Each half-round basket of a tissue processor holds 34 cassettes of 40 x 28 x 6 mm on their short edge, and this piece is its floor and straight side; a machine has six, so 3,600 are needed a year. From the chamber's axis and the basket's underside, the curved side is a half ring of 90 mm outside radius that stands on the floor and ends at 53 mm, a second basket fills the other half of the 192 mm chamber, and further pairs stack crosswise every 53 mm, located by tabs 8 mm wide and 4 mm high at radius 89 to 90 mm, 45° either side of the basket's middle. The lowest pair stands on a plate of only 27 mm radius with 7 mm prongs, 14 mm high, at x = 6, y = ±20 mm, which rock it with up to 4 Nm; solvents and 65 °C wax must drain quickly, and staff lift the baskets with their fingers.

Floor and straight wall are one piece of 1 mm stainless 316, laser-cut and folded once, which leaves no seam between them to hold wax. Electropolishing follows once the curved side is welded on. The floor's radius is 91.5 mm, a 1.5 mm ledge for that weld.

A half disc's centre of mass is 4 x 90 / 3π = 38 mm out, beyond the 27 mm plate, so the basket would tip. Each prong therefore enters a closed hole through the bend, 7.4 mm wide. The floor's edge holds the prong low down and the wall holds it from 7 mm up, each with 0.1 mm of play. That lets the outer rim droop by little over 1 mm.

Sixteen slots, 3 mm wide at 8 mm pitch, drain the floor and pass no 6 mm cassette. Two 9 mm notches take the tabs of the layer below. The wall is 53 mm high, one layer, and has a 24 x 14 mm finger hole near its top.

The part in CadQuery (millimetres):

```python
"""Basket floor. The floor and straight wall. Each prong stands in a closed hole through the bend, and holds the basket level between floor and wall."""

import cadquery as cq

PRONGS = [(x, y) for x in (-6, 6) for y in (-20, 20)]
PRONG_D = 7
PRONG_H = 14
BASKET_R, BASKET_RIM, BASKET_H, BASKET_T, PRONG_PLAY = 90, 91.5, 53, 1, 0.1
BASKET_GAP = PRONGS[2][0] - PRONG_D / 2 - BASKET_T - PRONG_PLAY
TAB_W = 8
TAB_ANGLE = 45
FLOOR_SLOT = 3


def basket_openings():
    """In one half of a basket's circle: drain slots that no cassette passes, and notches for the tabs of the baskets below."""
    openings = (
        cq.Workplane("XY")
        .polarArray(BASKET_RIM, -TAB_ANGLE, 2 * TAB_ANGLE, 2)
        .rect(6, TAB_W + 1)
        .extrude(BASKET_H)
    )
    for x in range(21, BASKET_R - 10, 8):
        reach = round(((BASKET_R - 6) ** 2 - x ** 2) ** 0.5)
        slots = (
            cq.Workplane("XY")
            .pushPoints([(x, side * (reach + 4) / 2) for side in (-1, 1)])
            .slot2D(reach - 4, FLOOR_SLOT, 90)
            .extrude(BASKET_H)
        )
        openings = openings.union(slots)
    return openings


reach = BASKET_R + 1
zone = 2 * BASKET_T  # outside radius of the bend

# floor and wall, folded from one sheet
basket = (
    cq.Workplane("XZ")
    .moveTo(BASKET_GAP, BASKET_H)
    .lineTo(BASKET_GAP, zone)
    .tangentArcPoint((BASKET_GAP + zone, 0), relative=False)
    .lineTo(BASKET_R + 5, 0)
    .lineTo(BASKET_R + 5, BASKET_T)
    .lineTo(BASKET_GAP + zone, BASKET_T)
    .tangentArcPoint((BASKET_GAP + BASKET_T, zone), relative=False)
    .lineTo(BASKET_GAP + BASKET_T, BASKET_H)
    .close()
    .extrude(reach, both=True)
)
basket = basket.intersect(cq.Workplane("XY").circle(BASKET_RIM).extrude(BASKET_H))
basket = basket.cut(basket_openings())

# prong holes
for x, y in PRONGS[2:]:
    basket = basket.cut(
        cq.Workplane("XY")
        .box(x + PRONG_D / 2 + PRONG_PLAY, PRONG_D + 0.4, PRONG_H / 2, centered=(False, True, False))
        .translate((0, y, 0))
    )

# finger hole
basket = basket.cut(cq.Workplane("YZ").center(0, 40).slot2D(24, 14).extrude(3))

result = basket
```
